- Job: the underside of the left outer wing panel of a 12 kg unmanned aircraft; it closes the wing against twist.
- Datum: x from the body's centreline, y aft from the nose, in mm.
- The panel runs from x = 438 to 897, swept 30°, with a chord of 380 and a thickness of 46. Its leading edge is at y = 639 at x = 438.
- A separate nose strip, 20 deep, offers a 0.95 deep rebate from 12 behind the edge. Ribs, a spar cap at 30 % of the chord, the upper skin's trailing edge and, along the elevon, a channel that closes the wing from 19 to 0.5 ahead of the hinge are the other seats.
- Elevon: 290 long, hinge centre at x = 740, y = 1,106, along the sweep.
- Its servo lies 89 ahead of the hinge and, along it, 20 inboard of its centre, under a 32 x 55 cover, with an arm beside it that must swing free.
- A motor bearer leaves the wing aft of y = 890, out to x = 440.
- Torque from the tail: 15 N m.
- Outdoors. Two a year.

Behind the nose strip the surface bends gently and one way, which suits sheet. I laser-cut 0.8 mm birch aircraft plywood, bend it hot over a form and paint it. With a 0.15 mm glue line it fills the rebate flush.

The skin starts 12.15 mm behind the edge, which leaves about 8 mm of glued lap on the strip. Over its last 4 % of chord it runs straight and closes on the upper skin with a 0.15 mm bond line.

The closed section encloses about 10,000 mm², so the tail's torque gives 15,000 / (2 × 10,000) = 0.75 N/mm, or 0.9 MPa in the plywood.

The elevon's cut-out is 292 wide, 1 mm free at each end. The servo's opening is 47 x 57: the cover with 1 mm round it, and 14 mm beside it for the arm and pushrod. A shallow nick at the inner rear edge clears the motor bearer by 1 mm. The inner corners are rounded against splitting.

The model, in CadQuery:

```python
"""Left lower skin."""

import math
import cadquery as cq

cos = lambda degrees: math.cos(math.radians(degrees))
tan = lambda degrees: math.tan(math.radians(degrees))
PLY = 4
GLUE = 0.15
KINK_X, KINK_LE, CHORD, THICK = 413, 625, 380, 46
TIP_X, SWEEP, REFLEX, EDGE = 897, 30, 0.085, 1.5
SKIN, SKIN_CLOSES = 0.8, 0.98
REBATE_AT = 12
BEARER_GAP = 25
ELEVON_X = 740
ELEVON_SPAN = 290
ELEVON_AT = 0.77
HINGE_GAP = 0.5
END_GAP = 1
ELEVON_HORN = 30
ELEVON_ARM = 18
ROD = 80
SERVO_X = -20
SERVO_Y = -9.25
ELEVON_SERVO_Z = -17
COVER = (32, 55)
SERVO_BAY = (47, 57, 3.5)
NOTCH_Y = 890
NOTCH_R = 6.5
OUTER_BEARER_X = KINK_X + BEARER_GAP
reach = lambda servo_z, arm, horn: math.sqrt(ROD**2 - (horn + servo_z - arm) ** 2)  # from a servo's axis to the hinge that it works
ELEVON_REACH = reach(ELEVON_SERVO_Z, ELEVON_ARM, ELEVON_HORN)
chord_y = lambda x, share: KINK_LE + (x - KINK_X) * tan(SWEEP) + share * CHORD
behind_edge = lambda depth: math.sqrt(depth / cos(SWEEP) / (CHORD - EDGE))  # the section's u at that depth, square to a panel's leading edge
STEPS = [k / 16 for k in range(17)]


def foil_point(u, inset, le, chord, thick, sweep):
    """(y, z) on the underside of a reflexed four-digit section at u squared of its chord."""

    def outline(u):
        s = u * u
        half = 5 * thick * (0.2969 * u - 0.126 * s - 0.3516 * s**2 + 0.2843 * s**3 - 0.1036 * s**4) + EDGE * s
        return cq.Vector(le + (chord - EDGE) * s, REFLEX * chord * s * (1 - s) * (0.85 - s) - half)

    run = (outline(u + 1e-5) - outline(u - 1e-5)).normalized()
    point = outline(u) + cq.Vector(-run.y, run.x) * (inset * math.hypot(1, tan(sweep) * run.y))
    return point.x, point.y


def wing_point(x, u, inset):
    """(y, z) on the panel's lower skin at the span x."""
    y, z = foil_point(u, inset, KINK_LE, CHORD, THICK, 38)
    return y + (x - KINK_X) * tan(SWEEP), z


def panel_line(x, inset):
    """(y, z) points of a panel's skin: the section from the leading edge's rebate, then a straight run on which it closes with its mate."""
    start = behind_edge(REBATE_AT + GLUE)
    return [*(wing_point(x, start + share * (SKIN_CLOSES - start), inset) for share in STEPS), (chord_y(x, 1), -(GLUE / 2 + SKIN - inset))]


def panel_section(x):
    outer, inner = (panel_line(x, inset) for inset in (0, SKIN))
    return (
        cq.Workplane("YZ", origin=(x, 0, 0))
        .spline(outer[:-1], parameters=STEPS)
        .lineTo(*outer[-1])
        .lineTo(*inner[-1])
        .lineTo(*inner[-2])
        .spline(inner[-2::-1], parameters=STEPS)
        .close()
        .val()
    )


PANEL_XS = (OUTER_BEARER_X + GLUE, TIP_X - GLUE)


def opening(plane, x, y, width, depth, radius):
    """A cutter with rounded corners, centred on a point of the plane."""
    return plane.center(x, y).rect(width, depth).extrude(60, both=True).edges("|Z").fillet(radius)


# What is cut out of the skin for bearers, elevon and servo, seen from above
plan = cq.Workplane("XY")
hinge = cq.Workplane(cq.Plane(origin=(ELEVON_X, chord_y(ELEVON_X, ELEVON_AT), 0), xDir=(1, tan(SWEEP), 0), normal=(0, 0, 1)))
notch = opening(plan, KINK_X, NOTCH_Y + 150 / 2, 2 * BEARER_GAP + PLY + 2, 150, NOTCH_R)
elevon = opening(hinge, 0, 90 / 2 - HINGE_GAP, ELEVON_SPAN + 2 * END_GAP, 90, 1.6)
servo = opening(hinge, SERVO_X - COVER[0] / 2 - 1 + SERVO_BAY[0] / 2, SERVO_Y - ELEVON_REACH, *SERVO_BAY)

skin = cq.Solid.makeLoft([panel_section(x) for x in PANEL_XS], True)
result = cq.Workplane(obj=skin).cut(notch).cut(elevon).cut(servo)
```
